Sixteen suction cups on a robot's gripper share one vacuum supply, 0.8 bar below atmosphere, and must grip within 0.3 s. In mm from the gripper's middle, the cups' bores open upwards through a flat plate in two rows of eight, 30 apart in the row and 80 between rows; a hollow stem 12 thick comes down in the middle to 5.15 above that plate, where it steps to a round nose of 10 that ends 2.65 above it, and a foam gasket 12 wide with a 6 wide opening, 1.5 thick and squeezed to 1, lies along the rows and between them. Eight holes of 3.4 let M3 screws up through the plate, 30 and 90 to each side of the middle along the rows and 29.5 to each side across them. The piece that joins nose and cups has a room of 232 by 126, 22 high, inside the gripper's box, counts towards the payload, and is needed 400 times a year.

Air volume decides this part. Using the whole room would mean emptying 232 × 126 × 22 mm, over 600 cm³, at each pick. Channels along the two rows and one across need 500 mm of length at about 12 mm² with the gasket's opening, which is 6 cm³.

So the piece is an H, laser cut from 5 mm aluminium 6061, which leaves out the metal between the rows. Its underside is milled in two steps. A 1 mm recess takes the gasket, so that the metal faces meet when the foam is at its right squeeze. A channel 4 mm wide then goes 1.5 mm deeper and leaves 2.5 mm of roof.

From above, a 10.2 mm socket takes the stem's nose and breaks 0.3 mm into the channel, and a wider step round it seats an O-ring. Eight M3 threads run beside the rows, inside them, where they miss the gasket.

The part in CadQuery (millimetres):

```python
"""Manifold."""

import cadquery as cq

GASKET = 1
CORD = 1
CUP_COLUMNS = 8
CUP_PITCH = 30
CUP_APART = 80

STEM_NOSE = 10
MANIFOLD_T = 5
GALLERY_WIDE = 4
GALLERY_DEEP = 2.5
ROW_LONG = CUP_PITCH * (CUP_COLUMNS - 1)
SEAL_BAND = 12
ROWS = [(0, CUP_APART / 2), (0, -CUP_APART / 2)]

plate = (
    cq.Workplane("XY")
    .pushPoints([(0, (CUP_APART - 6) / 2), (0, -(CUP_APART - 6) / 2)])
    .rect(ROW_LONG + 18, 23)
    .extrude(MANIFOLD_T)
    .union(cq.Workplane("XY").rect(18, CUP_APART).extrude(MANIFOLD_T))
    .edges("|Z")
    .fillet(5)
)

# gasket pocket in the underside
pocket = (
    cq.Workplane("XY")
    .pushPoints(ROWS)
    .rect(ROW_LONG + SEAL_BAND + 0.4, SEAL_BAND + 0.4)
    .extrude(GASKET)
    .edges("|Z")
    .fillet(6)
    .union(cq.Workplane("XY").rect(SEAL_BAND + 0.4, CUP_APART).extrude(GASKET))
)

# galleries above the gasket: two rows and the link between them
galleries = (
    cq.Workplane("XY", origin=(0, 0, GASKET))
    .pushPoints(ROWS)
    .slot2D(ROW_LONG + GALLERY_WIDE, GALLERY_WIDE)
    .extrude(GALLERY_DEEP - GASKET)
    .union(
        cq.Workplane("XY", origin=(0, 0, GASKET))
        .rect(GALLERY_WIDE, CUP_APART)
        .extrude(GALLERY_DEEP - GASKET)
    )
)

result = (
    plate.cut(pocket)
    .cut(galleries)
    # bolt holes
    .faces(">Z")
    .workplane(origin=(0, 0, MANIFOLD_T))
    .rarray(2 * CUP_PITCH, CUP_APART - 21, 4, 2)
    .hole(3)
    # stem socket with its cord recess
    .faces(">Z")
    .workplane(origin=(0, 0, MANIFOLD_T))
    .cboreHole(STEM_NOSE + 0.2, STEM_NOSE + 1.5 * CORD, 1.3 * CORD, MANIFOLD_T - GALLERY_DEEP + 0.3)
)
```
